The middle housing of a drone's right-hand beam joins the beam to a hinge, a leg and a cross tube. Datum: hinge axis at the beam's centre, x along the beam, y outboard, z up, in mm.

- Two 20 square tubes run along x at y 0, z 40 and −95. The upper has screw holes outboard at x ±14.
- Hinge hub Ø38 × 40, flange Ø46 × 2, flush with y 30.
- Lock plate on y 30: M4 screws at (x, z) (±28, 0) and (0, ±41). An 8 mm pin passes at (26, −26) to y 23.
- Ø25 tubes, their ends notched along x, 3 wide and 3.5 deep: leg from below at y 13, up to z −110; cross tube from inboard at z −121, to y −5.
- Inboard wall, 2.5 thick for the fittings: Ø35 plug at (0, 0), M16 socket at (−21, −62), 34 × 19 grommet at (0, −93.5).
- Ø11.5 grommet facing x, at (−36, 21, −113).
- A harness passes along x, below the hinge hub; two of its leads come in higher, from +x at y −17, z 1.
- Loads: 93 N m on the lock plate, applied by the pin; 260 N up the leg.
- Panels begin at x ±36.5.
- 12 a year.

Sockets face three ways in one hollow body, and twelve a year pay for no mould, so it is printed in PA12 powder. Walls are 2.5 mm, which also suits the fittings in the inboard wall.

The round tubes are bonded with 0.4 mm of play on the diameter, and the lower square tube with as much across its faces. The upper square tube is laid in from above and held by two screws. The leg's socket is 48 mm deep and the cross tube's 25 mm. A 2.8 mm rib on each socket's floor enters the notch and sets the tube's angle. The hub has a 40 mm long seat, tied to the outboard wall by 3 mm ribs.

The pin loads the lock plate with 93/0.0368 = 2,530 N, off centre. Four inserts share the force, at 630 N each, and the moment, at up to 93 × 0.041/0.00493 = 770 N. Together the lowest takes about 1,300 N. Over a hole 5 mm wide and an insert 6 mm long that is 43 MPa on the nylon, which is the tightest spot and should be tested.

Both end walls have a 48 × 53 mm opening for the harness, below the hub. The one at +x goes on up to z 12, 13 mm wide, inboard of the hub, for the two higher leads.

The model, in build123d:

```python
"""Right keel. The beam's middle stripe. It holds the hinge hub, the leg and the lower cross tube."""

from build123d import *

BEAM_HALF = 30
BEAM_TOP = 50
BEAM_BOTTOM = -105
SPINE = 20
UPPER_SPINE_Z, LOWER_SPINE_Z = BEAM_TOP - SPINE / 2, BEAM_BOTTOM + SPINE / 2
KEEL_SCREW_X = 14
GLUE = 0.4
TUBE = 25
SOCKET = 31
KEEL_HALF, KEEL_TIP, KEEL_BOTTOM, KEEL_WALL = 36, 16, -158, 2.5
KEEL_TUBE_Z, KEEL_TUBE_Y, KEEL_PLUG = -121, -5, 35
LOOP_HOLE = (KEEL_HALF, 21, -113)
GROMMET = 11.5
WINDOW, WINDOW_AT, WINDOW_R = (34, 19), (0, -BEAM_HALF, -93.5), 4  # for the leads to the other beam and the sensor box
TETHER_SOCKET = (21, -62)
KEY_W = 2.8
KEY_H = 3
CAP_HALF = 35
LEG_Y = 13
LEG_TOP = -110
HUB_D, HUB_L, HUB_FLANGE, HUB_FLANGE_T = 38, 40, 46, 2
PLATE_SCREWS = [(-28, 0), (28, 0), (0, -41), (0, 41)]
PIN = 26
PIN_D = 8
TRAY_SCREWS = [(-27, -BEAM_HALF), (-302, -CAP_HALF)]
TRAY_SCREW_Z = -74
X, Y, Z = Vector(1, 0, 0), Vector(0, 1, 0), Vector(0, 0, 1)
CUT = Mode.SUBTRACT
CLEAR = {2: 2.4, 2.5: 2.9, 3: 3.4, 4: 4.5, 5: 5.5}
PILOT = 2.3  # for a 2.9 tapping screw


def both(size, middle=0):
    return middle - size / 2, middle + size / 2


def grid(dx, dy):
    return [(x, y) for x in both(dx) for y in both(dy)]


def seat(at, out, along=None):
    """The place whose z points along out."""
    return Plane(origin=at, x_dir=along, z_dir=out).location


def block(x, y, z, mode=Mode.ADD):
    with Locations((min(x), min(y), min(z))):
        Box(*(abs(b - a) for a, b in (x, y, z)), align=Align.MIN, mode=mode)


def bosses(d, length, way, *starts, mode=Mode.ADD):
    with Locations(*[seat(at, way) for at in starts]):
        Cylinder(d / 2, length, align=(Align.CENTER, Align.CENTER, Align.MIN), mode=mode)


def holes(d, depth, way, *starts):
    bosses(d, depth, way, *starts, mode=CUT)


def sockets(d, depth, way, *starts, lead=0.5):
    """Holes with a lead-in."""
    holes(d, depth, way, *starts)
    with Locations(*[seat(at, way) for at in starts]):
        Cone(d / 2 + lead, d / 2, lead, align=(Align.CENTER, Align.CENTER, Align.MIN), mode=CUT)


def profile(axis, points, span, radius=0, inset=0, mode=Mode.ADD):
    """An outline extruded over span along x (points are y, z), y (x, z) or z (x, y)."""
    plane, way = {"x": (Plane.YZ, X), "y": (Plane.XZ, Y), "z": (Plane.XY, Z)}[axis]
    with BuildSketch(Plane(way * min(span), plane.x_dir, plane.z_dir)) as outline:
        Polygon(*points, align=None)
        if inset:
            offset(amount=-inset, kind=Kind.INTERSECTION)
        if radius:
            fillet(outline.vertices(), radius)
    extrude(outline.sketch, abs(span[1] - span[0]), dir=way, mode=mode)


side = -1

flank = [(-KEEL_HALF, BEAM_TOP), (KEEL_HALF, BEAM_TOP), (KEEL_HALF, BEAM_BOTTOM), (KEEL_TIP, KEEL_BOTTOM), (-KEEL_TIP, KEEL_BOTTOM), (-KEEL_HALF, BEAM_BOTTOM)]
across, face, hub_end = both(2 * KEEL_HALF), BEAM_HALF, BEAM_HALF - HUB_L
loop = (side * LOOP_HOLE[0], *LOOP_HOLE[1:])
pins, screws = [(x, face, z) for x, z in grid(2 * PIN, 2 * PIN)], [(x, face, UPPER_SPINE_Z) for x in both(2 * KEEL_SCREW_X)]
with BuildPart() as keel:
    profile("y", flank, both(2 * face))
    profile("y", flank, both(2 * (face - KEEL_WALL)), inset=KEEL_WALL, mode=CUT)
    block(across, both(2 * face - 12), (-79, -26), CUT)  # the harness passes from bay to bay
    block((0, KEEL_HALF), (6 - face, hub_end - 1), (-26, 12), CUT)
    block(across, both(SPINE + 6), (BEAM_TOP - SPINE - 3, BEAM_TOP))
    block(both(2 * KEEL_HALF - 3), both(SPINE + 6), both(SPINE + 6, LOWER_SPINE_Z))
    block(across, (hub_end, face), both(3))
    block(both(3), (hub_end, face), (LOWER_SPINE_Z, UPPER_SPINE_Z))
    block(both(4), (hub_end, face - 10), (-79, -26), CUT)
    bosses(HUB_D + 6, HUB_L, -Y, (0, face, 0))
    bosses(HUB_FLANGE + 6, 6, -Y, (0, face, 0))
    bosses(10, 11, -Y, *[(x, face, z) for x, z in PLATE_SCREWS])
    bosses(13, 12, -Y, *pins)
    bosses(10, face - SPINE / 2, -Y, *screws)
    bosses(SOCKET, LEG_TOP - KEEL_BOTTOM + 3, Z, (0, LEG_Y, KEEL_BOTTOM))
    bosses(SOCKET, face + KEEL_TUBE_Y + 4, Y, (0, -face, KEEL_TUBE_Z))
    bosses(GROMMET + 3, 8, -side * X, loop)
    block(across, both(SPINE + GLUE), (BEAM_TOP - SPINE, BEAM_TOP), CUT)
    block(across, both(SPINE + GLUE), both(SPINE + GLUE, LOWER_SPINE_Z), CUT)
    holes(HUB_D + GLUE, HUB_L, -Y, (0, face, 0))
    sockets(HUB_FLANGE + 0.4, HUB_FLANGE_T, -Y, (0, face, 0))
    holes(5, 8, -Y, *[(x, face, z) for x, z in PLATE_SCREWS])
    holes(PIN_D + 1, 10, -Y, *[at for at in pins if at[2] < 0])
    holes(CLEAR[3], face, -Y, *screws)
    holes(6.4, 4, -Y, *screws)
    sockets(TUBE + GLUE, LEG_TOP - KEEL_BOTTOM, Z, (0, LEG_Y, KEEL_BOTTOM))
    sockets(TUBE + GLUE, face + KEEL_TUBE_Y, Y, (0, -face, KEEL_TUBE_Z))
    block(both(SOCKET - 3), both(KEY_W, LEG_Y), (LEG_TOP - KEY_H, LEG_TOP))
    block(both(SOCKET - 3), (KEEL_TUBE_Y - KEY_H, KEEL_TUBE_Y), both(KEY_W, KEEL_TUBE_Z))
    holes(KEEL_PLUG, KEEL_WALL, Y, (0, -face, 0))
    with BuildSketch(Plane.XZ.offset(face)):
        with Locations((0, WINDOW_AT[2])):
            RectangleRounded(*WINDOW, WINDOW_R)
    extrude(amount=-KEEL_WALL, mode=CUT)
    holes(GROMMET + GLUE, 11, -side * X, loop)
    if side < 0:
        holes(16.5, KEEL_WALL, Y, (-TETHER_SOCKET[0], -face, TETHER_SOCKET[1]))
    else:
        bosses(8, 11, Y, (*TRAY_SCREWS[0], TRAY_SCREW_Z))
        holes(PILOT, 10, Y, (*TRAY_SCREWS[0], TRAY_SCREW_Z))

result = keel.part
```
